- Keeps hands and chips off the drive on a gantry's carriage, from 250 mm below the datum to 130 above. 60 a year.
- Datum: the middle of the carriage plate's front face, level with the beam.
- Four posts with faces at x = ±268.5 hold it, each by an M5 thread from the side, 14 mm in front of the plate, at heights -128 and 165.
- A ram 140 mm square slides up and down behind it, centred at x = 36, its front 192 mm from the plate. At the bottom of the stroke its cable hanger comes down inside the cover, from x = -202 to the ram, its front 170 mm from the plate.
- A drive stands out 131 mm as far as x = 245. Its motor rises to 300, and a grease cartridge beside the ram to 330; both need access from above.
- Room: 560 mm wide, 235 mm deep.
- Stops at 65 m/s²; comes off for service.

The ram passes through from top to bottom, so the cover can only be a shell, open above and below. That also leaves the motor's end and the cartridge within reach.

I cut it by laser from 1.52 mm DC01 and fold it four times. It is 540 mm wide over the posts and 215 deep, which leaves 22 mm between its front and the ram. From -305 to 270 it covers the whole drive zone with some to spare, but only from the front and the sides. Through the open ends chips can still get in, and so can a hand: the zone begins 55 mm above the lower edge and 140 below the upper. The shell alone therefore doesn't keep hands off, and the robot must run behind a fence with an interlocked gate that stops both axes. A fence doesn't hold back chips: the machine that makes them must be enclosed, and cut only with its loading hatch shut. Both belong to the cell, so I ask its designer for them: a fence 2 m high, of square mesh up to 40 mm, at least 600 mm from anything that moves, so that no arm reaches over or through it (ISO 13857); and an enclosure whose hatch has a switch that lets the machine cut only when it is shut.

The front corners are bevelled, 90 by 76 mm. Nothing stands there; the cable hanger comes nearest, and passes 19 mm inside the left one. The extra folds stiffen tall, thin sides that are held only near the plate.

It weighs about 6 kg, so an emergency stop pulls with about 400 N, shared by four M5 screws through 5.5 mm holes. Its edges end 0.5 mm short of the plate, so it doesn't rub. Paint keeps out the mist; round the screws the steel stays bare, for the earth.

The model, in FreeCAD:

```python
"""Cover. Its front lies on y = 0; open above and below."""

import FreeCAD as App
import Part
from FreeCAD import Vector

T_COVER = 1.52
BEND_R = {T_COVER: 2}
CLEAR = {5: 5.5}
COVER_W, COVER_D, COVER_BEVEL, COVER_LOW, COVER_HIGH, COVER_GAP = 540, 215, (90, 76), -305, 270, 0.5
POST_TAP_H = 14
POST_Z = (-128, 165)


def left_normal(a, b):
    d = (b - a).normalize()
    return Vector(-d.y, d.x, 0)


def folded_section(corners, t):
    """A sheet's section, left of the line through its outer corners."""
    r = BEND_R[t] + t
    normals = [left_normal(a, b) for a, b in zip(corners, corners[1:])]
    sides = []
    for inset in (0, t):
        side = []
        start = corners[0] + normals[0] * inset
        for corner, n1, n2 in zip(corners[1:-1], normals, normals[1:]):
            middle = (n1 + n2).normalize()
            centre = corner + middle * (r / middle.dot(n1))
            a, m, b = [centre - n * (r - inset) for n in (n1, middle, n2)]
            side.append(Part.LineSegment(start, a).toShape())
            side.append(Part.Arc(a, m, b).toShape())
            start = b
        side.append(Part.LineSegment(start, corners[-1] + normals[-1] * inset).toShape())
        sides.append(side)
    outer, inner = sides
    first_end = Part.LineSegment(corners[0] + normals[0] * t, corners[0]).toShape()
    last_end = Part.LineSegment(corners[-1], corners[-1] + normals[-1] * t).toShape()
    return Part.Face(Part.Wire(outer + [last_end] + inner[::-1] + [first_end]))


COVER_CORNERS = [(-COVER_W / 2, COVER_D - COVER_GAP), (-COVER_W / 2, COVER_BEVEL[1]), (COVER_BEVEL[0] - COVER_W / 2, 0), (COVER_W / 2 - COVER_BEVEL[0], 0), (COVER_W / 2, COVER_BEVEL[1]), (COVER_W / 2, COVER_D - COVER_GAP)]

section = folded_section([Vector(x, y, COVER_LOW) for x, y in COVER_CORNERS], T_COVER)
cover = section.extrude(Vector(0, 0, COVER_HIGH - COVER_LOW))

# Round holes through both sides
for z in POST_Z:
    start = Vector(-COVER_W / 2 - 1, COVER_D - POST_TAP_H, z)
    cover = cover.cut(Part.makeCylinder(CLEAR[5] / 2, COVER_W + 2, start, Vector(1, 0, 0)))

result = cover
Part.show(result)
```
